In the end of each gripper jaw, an M2.5 cap screw adjusts a switch cam. Something must hold that screw in place, lock it after setting and still let a 2 mm hex key reach it. The pocket in the jaw's end is 15.3 mm wide, 6.3 mm high and 4.5 mm deep, with 1.65 mm corners. From its centre, the cap screw lies 2.75 mm to the left, its head 4.5 mm across and standing 2.5 mm above the pocket's seat; an M2 thread lies 2.75 mm to the right. The seat itself is only the last 2.5 mm at the right; the rest of the floor is 0.7 mm deeper. The cap screw bears on the jaw with its tip, not with its head. The M2 screw is tightened to 0.3 N m. An inductive switch looks up from 6.3 mm below the centre and must not respond. Nothing may stand out of the jaw. We need 3,000 a year.

With a seat at one end only, the part can work as a strap clamp: heel on the seat, lock screw in the middle, toe on the cap screw's head. At 0.3 N m the M2 screw pulls with about 0.3 / (0.2 x 0.002) = 750 N. The levers of 3.6 and 9.1 mm pass on some 300 N to the head.

That bends the strap at the lock screw's hole with 300 x 5.5 = 1,650 N mm. The section left there has a modulus of 5.4 mm³, so it sees about 300 MPa. 7075-T6 bears that, and aluminium disturbs an inductive switch far less than steel.

The outline, 15 x 6 mm with 1.5 mm corners, is milled on the end of a larger bar, then sawn off and faced to 4.5 mm. Stock flat bar has square edges, which would not enter the pocket's corners. Each hole is 2.6 mm, enough for the key, with a 4.7 mm counterbore 2.5 mm deep. The two counterbores are on opposite faces, so the part fits either way round.

CAD program (CadQuery, mm):

```python
"""Spindle retainer. A strap clamp: its heel stands on the jaw and its toe on the spindle's head, which a key reaches through it."""

import cadquery as cq

SPINDLE_Y = -2.75
LOCK_Y = 2.75
RETAINER_LENGTH, RETAINER_WIDTH, RETAINER_HEIGHT, RETAINER_R = 4.5, 15, 6, 1.5
RETAINER_HOLE, RETAINER_BORE = 2.6, (4.7, 2.5)  # each takes the lock screw, or the spindle's head and its key


retainer = (
    cq.Workplane("XY")
    .box(RETAINER_WIDTH, RETAINER_HEIGHT, RETAINER_LENGTH, centered=(True, True, False))
    .edges("|Z")
    .fillet(RETAINER_R)
    .faces("<Z")
    .workplane(origin=(SPINDLE_Y, 0, 0))
    .cboreHole(RETAINER_HOLE, *RETAINER_BORE)
    .faces(">Z")
    .workplane(origin=(LOCK_Y, 0, RETAINER_LENGTH))
    .cboreHole(RETAINER_HOLE, *RETAINER_BORE)
)

result = retainer
```
